An index plate 19 mm thick has 24 stop holes, and any of them must be closed or opened by hand with a hexagon key. Each is threaded M8 x 1 for 13 mm from the rear, then 7 mm wide to a step at 14.5 mm, then 5.5 mm wide, opening at 4° a side to the front face. Closed, the screw must be flush at the front, so that a sprung pin with a 4.8 mm tip and 80 N behind it slides across. Open, it must leave more than the 2.2 mm that the pin enters. A ring lying on the rear face overlaps each hole from 2.5 mm outside its centre, and stops the screw there. With 24 in each indexer and 500 indexers, that makes 12,000 a year, working in coolant.

Twelve thousand a year pays for heading tools, so the screw is cold-headed from 23MnB4 with its socket formed in the blow, and the thread is rolled.

Length does both jobs. At 16 mm in a 19 mm plate it travels 3 mm between step and ring, so an open hole is 3 mm deep and the pin keeps 0.8 mm to spare.

The tip is 5.3 mm across and 4.5 mm long, as deep as the hole beyond the step. The 6.6 mm neck behind it makes the shoulder that seats there and sets the tip flush. The thread is 8.5 mm long.

The 4 mm hexagon socket is 2.3 mm from centre to corner, so the key just passes the ring, while the ring still catches the screw's rim.

The model, in OpenSCAD:

```openscad
// Masking screw.

$fn = 96;

HOLE_L = 4.5;
MASK_D = 8;
MASK_L = 16;
MASK_THREAD = 8.5;
MASK_NECK_D = 6.6;
MASK_TIP_D = 5.3;
MASK_SOCKET = 4;

eps = 0.01;

// Outline as [diameter, height], from the bottom up.
MASK_OUTSIDE = [[MASK_NECK_D, 0], [MASK_D, 0.7], [MASK_D, MASK_THREAD - 0.7], [MASK_NECK_D, MASK_THREAD],
                [MASK_NECK_D, MASK_L - HOLE_L], [MASK_TIP_D, MASK_L - HOLE_L], [MASK_TIP_D, MASK_L]];

// Half section of a solid round piece.
module section(outside) {
    polygon([
        for (p = outside) [p[0] / 2, p[1]],
        [0, outside[len(outside) - 1][1]],
        [0, outside[0][1]]
    ]);
}

module screw() {
    difference() {
        rotate_extrude() section(MASK_OUTSIDE);
        // Hex socket, MASK_SOCKET across flats.
        translate([0, 0, -eps])
            cylinder(d = MASK_SOCKET / cos(30), h = MASK_SOCKET + eps, $fn = 6);
    }
}

screw();
```
